A dummy computer mouse needs its upper skin: the palm rest and two buttons that do nothing. It lies on a curved roof in the shell below. Positions are (x,y,z) in mm from the robot's axle and deck; +x is the button end.

- The roof lies 2.1 below the intended outer surface, which peaks about 42 above the deck.
- The skin fills the opening between the shell's flanks, some 35 to 49 wide, from the rear to the nose at about x 69.
- Seats for fixing, 5.5 across, are at (−14,−7.6,24), (−14,10.4,24), (54,−8.6,13.6) and (54,11.4,19). Screws of 2.2 x 6.5 come up through 1.6 of floor.
- A small loose button, 8.3 x 2.8, stands through the skin at (24.1,1.4); its 11 x 5.4 flange must stay captive below.
- An empty scroll-wheel opening at (45.4,2.2) must not show the gap between skin and roof. The roof has a round-ended hole there, 21 x 11.8, on the same centre.
- A catching hand presses with 50 N.
- Quantity: one a year, indoors.

I make the skin 1.8 mm thick, which leaves 0.3 over the roof. It drops on freely, and under a 50 N hand it bends that far and then rests on the roof, so it needn't be stiff by itself. A single freeform skin is a job for PA12 powder, printed crown up and painted.

Four bosses, 5 across, run down to the seats and take the screws in 1.7 pilot holes, so no fixing shows. Two stand under the palm and one under each button, which keeps the long front leaves from lifting. A slit 1.2 wide from x 6.6 to the nose parts the two buttons.

The scroll opening is 18 x 8.8 with a 1.2 wall running down inside, which hides the gap between skin and roof. The small button's hole is 8.9 x 3.4: 0.3 of play all round, yet too small for the flange. Along the flanks the skin stops 0.25 short of the seam line.

The part in build123d (millimetres):

```python
"""Top cover. Palm rest and the two button leaves, with the empty opening of the scroll wheel."""

import functools
from build123d import *

MOUSE_ROWS = [
    (-46.5, -6, 0.5, -4, -4, 1, 0, 3, -4, -0.5, 5, 1),
    (-46.5, -12, 1, -7.5, 1, 5, 0, 8, 3, -1, 13, 3),
    (-41, -18, 1.5, -12, 7, 6, 0, 12.5, 11, -2, 21, 5),
    (-31, -28, 2, -17, 16, 6.5, 0, 19, 20, -2, 29, 7),
    (-19, -35.5, 3, -20.5, 26, 5, 0, 23, 29.5, 0, 35, 6),
    (-5, -38.5, 4, -23, 30.5, 5, 0, 26.5, 37, 3, 39, 5),
    (9, -38, 4, -24.5, 28, 6, 1, 27, 41.5, 4, 39, 4),
    (23, -34.5, 4, -24.5, 25, 5, 1, 27, 43.5, 4, 37, 3),
    (37, -30.5, 3, -24.5, 21, 3.5, 1, 27.5, 40, 3, 34, 3),
    (51, -26, 2, -23, 16, 3, 1, 26.5, 31.5, 2, 30, 3),
    (63, -21, 1.5, -22, 11.5, 1.5, 1, 25, 22.5, 0, 26, 3),
    (72, -18.5, 1.5, -19, 6, 0, 1, 22, 14.5, 0, 23, 3),
]
FOOT_H = -6  # the net runs on under the deck, where the skin is cut off
TOP_POINTS = [(0.23, -0.5), (0.37, -0.3), (0.43, 1), (0.57, 1), (0.63, -0.3), (0.77, -1.5)]  # way across the top, share of the ridge
RIDGE_Y, RIDGE_EDGE, CREASE_BLEND = 1.8, [(4.4, 0.97), (5.4, 0.95), (6.2, 0.5), (8, -0.35)], 1.2  # way from its middle, share of the ridge
SEAM_NEAR = [(-50, -18.5), (-39, -17.7), (-28, -17.8), (-12, -20.4), (4, -22.6), (24, -23.3), (49, -21.8), (74, -18.5)]
SEAM_FAR = [(-50, 16.5), (-38, 17), (-26, 19), (-8, 23), (16, 25.6), (40, 25.5), (58, 23.6), (74, 20.5)]
MOUSE_NOSE = [(53, -28), (59.8, -21), (65, -7.4), (67.3, 2), (69.3, 14), (67.6, 22.7), (60, 33)]
COVER_T = 1.8
SEAM_GAP = 0.5
SLIT_X, SLIT_Y, SLIT_W = 6.6, 1.4, 1.2
SCROLL_AT, SCROLL_L, SCROLL_W = (45.4, 2.2), 18, 8.8
COLLAR_T, COLLAR_Z, COLLAR_SLOPE = 1.2, 22.5, 31  # the wall of the scroll opening, and its lower edge
BUTTON_X = 24.1
BUTTON_L = 8.3
BUTTON_W = 2.8
COVER_SCREWS = [(-14, SLIT_Y - 9, 24), (-14, SLIT_Y + 9, 24), (54, SLIT_Y - 10, 13.6), (54, SLIT_Y + 10, 19)]
COVER_BOSS_D = 5
UP = (Align.CENTER, Align.CENTER, Align.MIN)


def mouse_section(x, foot, belly, near_y, near_h, crown, ridge, far_y, far_h, hollow, far_foot, blend, outside):
    """Control points across the mouse: near flank, shoulder, the two leaves with their ridge, shoulder, thumb flank."""
    start, near, far, end = Vector(x, foot, FOOT_H), Vector(x, near_y, near_h), Vector(x, far_y, far_h), Vector(x, far_foot, FOOT_H)
    points, near_blend = TOP_POINTS, blend
    if outside and ridge:
        edges = sorted(((RIDGE_Y + side * y - near_y) / (far_y - near_y), share) for y, share in RIDGE_EDGE for side in (-1, 1))
        points, near_blend = [TOP_POINTS[0], *edges, TOP_POINTS[-1]], CREASE_BLEND
    elif outside:  # as many points, evenly spread, leave the palm smooth
        points = [(0.185 + 0.07 * k, 0) for k in range(2 * len(RIDGE_EDGE) + 2)]
    top = [near + (far - near) * t + Vector(0, 0, 4 * crown * t * (1 - t) + ridge * share) for t, share in points]
    flank = (start + near) / 2 - Vector(0, belly)
    waist, rest = far + (end - far) * 0.55 - Vector(0, hollow), far + (end - far) * 0.75 + Vector(0, abs(hollow) / 2)
    shoulder = lambda a, corner, b, size: [corner + (a - corner).normalized() * size, corner, corner + (b - corner).normalized() * size]
    return [start, flank, *shoulder(flank, near, top[0], near_blend), *top, *shoulder(top[-1], far, waist, blend), waist, rest, end]


def even_knots(count):
    return [0, 0, 0, *range(count - 2), *[count - 3] * 3]


@functools.cache
def mouse_skin(depth=0, top_only=False):
    """The mouse as one smooth solid, or the skin at a depth under it; top_only lowers the top and leaves the flanks."""
    net = [mouse_section(*row, outside=not depth) for row in MOUSE_ROWS]
    rows, columns = len(net), len(net[0])

    def normal(i, j):
        along = net[min(i + 1, rows - 1)][j] - net[max(i - 1, 0)][j]
        return along.cross(net[i][min(j + 1, columns - 1)] - net[i][max(j - 1, 0)]).normalized()

    def sunk(i, j):
        if top_only:
            way = normal(i, min(max(j, 4), 11))
        else:
            corner = next((c for c in (3, 12) if abs(j - c) <= 1), None)
            a, b = (normal(i, corner - 1), normal(i, corner + 1)) if corner else (normal(i, j),) * 2
            way = (a + b) / (1 + a.dot(b))
        return net[i][j] - (Vector(0, way.Y, way.Z) if i == rows - 1 else way) * depth

    rails = [Edge.make_bspline([sunk(i, j) for i in range(rows)], even_knots(rows), 3) for j in range(columns)]
    stations = [k / 3 for k in range(3 * (rows - 3) + 1)]
    arches = [Edge.make_bspline([Vector(rail.geom_adaptor().Value(s)) for rail in rails], even_knots(columns), 3) for s in stations]
    return Solid.make_loft([Wire([arch, Edge.make_line(arch @ 1, arch @ 0)]) for arch in arches])


@functools.cache
def mouse_blank():
    """The skin, cut off at the deck and at the nose."""
    with BuildPart() as blank:
        with BuildSketch():
            with BuildLine():
                Spline(*MOUSE_NOSE)
                Polyline(MOUSE_NOSE[-1], (55, 45), (-50, 45), (-50, -45), (50, -45), MOUSE_NOSE[0])
            make_face()
        extrude(amount=50)
        add(mouse_skin(), mode=Mode.INTERSECT)
    return blank.part


def seam_prism(gap):
    """All that lies between the two seams."""
    near, far = [(x, y - gap) for x, y in SEAM_NEAR], [(x, y + gap) for x, y in SEAM_FAR]
    with BuildPart() as prism:
        with BuildSketch(Plane.XY.offset(-1)):
            with BuildLine():
                Spline(*near)
                Spline(*far)
                Line(near[0], far[0])
                Line(near[-1], far[-1])
            make_face()
        extrude(amount=52)
    return prism.part


with BuildPart() as collar:
    with BuildSketch():
        with Locations(SCROLL_AT):
            SlotOverall(SCROLL_L + 2 * COLLAR_T, SCROLL_W + 2 * COLLAR_T)
    extrude(amount=50)
    split(bisect_by=Plane((*SCROLL_AT, COLLAR_Z)).rotated((0, COLLAR_SLOPE, 0)))
with BuildPart() as under:
    add(mouse_skin(COVER_T, True))
    add(collar.part, mode=Mode.SUBTRACT)
    with Locations(*COVER_SCREWS):
        Cylinder(COVER_BOSS_D / 2, 30, align=UP, mode=Mode.SUBTRACT)
with BuildPart() as cover:
    add(mouse_blank())
    add(seam_prism(-SEAM_GAP / 2), mode=Mode.INTERSECT)
    add(under.part, mode=Mode.SUBTRACT)
    with BuildSketch():
        with Locations((SLIT_X + 35, SLIT_Y)):
            SlotOverall(70, SLIT_W)
        with Locations(SCROLL_AT):
            SlotOverall(SCROLL_L, SCROLL_W)
        with Locations((BUTTON_X, SLIT_Y)):
            RectangleRounded(BUTTON_L + 0.6, BUTTON_W + 0.6, 0.5)
    extrude(amount=50, mode=Mode.SUBTRACT)
    with Locations(*[Location(seat, (180, 0, 0)) for seat in COVER_SCREWS]):
        CounterSinkHole(0.85, 1.15, 5.5, 90)

result = cover.part
```
